This hub is one of the two pivots on which a drone's camera tilts through 90°, and it brings in the drive, up to 20 mN·m, at which a friction clutch slips. Going outward from the camera's flank, which is the datum, there is a bracket plate from 0.2 to 1.6 mm with a 5.2 mm hole, then a gear wheel from 1.9 to 6.1 mm with a 3.1 mm bore, and a cover whose inner face is at 7.9 mm, with a dimple on the axis 2 mm across and 0.3 mm deep; two 3 x 1 mm O-rings, centred at 2.8 and 7.1 mm, grip the hub, the first inside the wheel and the second in the cover. The camera offers a socket 4 mm across, right through its 2.7 mm thick side, with a flat 1.5 mm from its axis, and 100,000 hubs are needed a year, to run dry.

Three neighbours in a row give three diameters in a row. I mould the hub in acetal, which turns dry in the plate's hole and keeps a press fit.

The spigot is 2.7 mm long and 0.04 mm larger than the socket, for a light push fit. Its flat carries the torque: 20 N·mm over half the flat, 1.3 x 2.7 mm, stays under 15 MPa. The journal is 5 mm across and 1.9 mm long, so it passes the plate with 0.1 mm of room all round.

The stub is 3 mm across, the O-rings' own bore, and runs through the wheel to 7.7 mm, 0.2 mm short of the cover. Its end is chamfered so that the rings slide on. A 1.3 mm hole cores the spigot and about half of the journal, to thin the thickest section. The gate is on the stub's end, away from every running surface, and the cover's dimple leaves 0.5 mm for its vestige.

CAD program (build123d, mm):

```python
"""Tilt hub. Flatted spigot, journal, and the stub for wheel and rings; it is drawn along z, which points outward, with the camera's flank at z = 11.3."""

import math
from build123d import *

WALL = 1.1
FINE = 0.6
GRIP = 0.04
CAMERA_PLAN = [(6.8, 4, 1.5), (9.8, 7.2, 2), (11.3, 18, 4), (11.3, 28.4, 1), (8.6, 31.3, 1)]  # half of the camera's outline from the front: out from its middle (z in this program), height, corner radius
CHEEK_OUT = 20.3
GEAR_X = 13.2
HUB_D = 5
SPIGOT_D = 4
SPIGOT_FLAT = 1.5
SPIGOT_END = 8.6
HUB_BORE = 1.3
FRICTION_RING = (3, 1)


def tan(angle):
    return math.tan(math.radians(angle))


def post(at, d, start, end, draft=FINE, plane=Plane.XY):
    """A round boss or bore, d across at its start; it narrows toward the end."""
    foot = Plane(plane.from_local_coords((at[0], at[1], start)), plane.x_dir, plane.z_dir * math.copysign(1, end - start))
    high = abs(end - start)
    return Solid.make_cone(d / 2, d / 2 - high * tan(draft), high, foot) if draft else Solid.make_cylinder(d / 2, high, foot)


def cut(solids):
    add(solids, mode=Mode.SUBTRACT)


def trimmed(solid, planes, inset=0):
    """What lies behind all the planes, by inset at least."""
    for plane in planes:
        solid = solid.split(plane.offset(-inset), Keep.BOTTOM)
        solid = Compound(solid) if isinstance(solid, list) else solid
    return solid


IDLER_END = CHEEK_OUT - WALL - 0.2


def flatted(at, d, flat, start, end, plane=Plane.XY):
    """A round spigot or hole with one flat."""
    return trimmed(post(at, d, start, end, 0, plane), [Plane(plane.from_local_coords((at[0] + flat, at[1], 0)), z_dir=plane.x_dir)])


with BuildPart() as hub:
    add(post((0, 0), FRICTION_RING[0], GEAR_X, IDLER_END, 0))
    chamfer(hub.edges().sort_by(Axis.Z)[-1], 0.3)
    add([post((0, 0), HUB_D, CAMERA_PLAN[2][0], GEAR_X, 0), flatted((0, 0), SPIGOT_D + GRIP, SPIGOT_FLAT, SPIGOT_END, CAMERA_PLAN[2][0])])
    cut(post((0, 0), HUB_BORE, SPIGOT_END, GEAR_X - 1))

result = hub.part
```
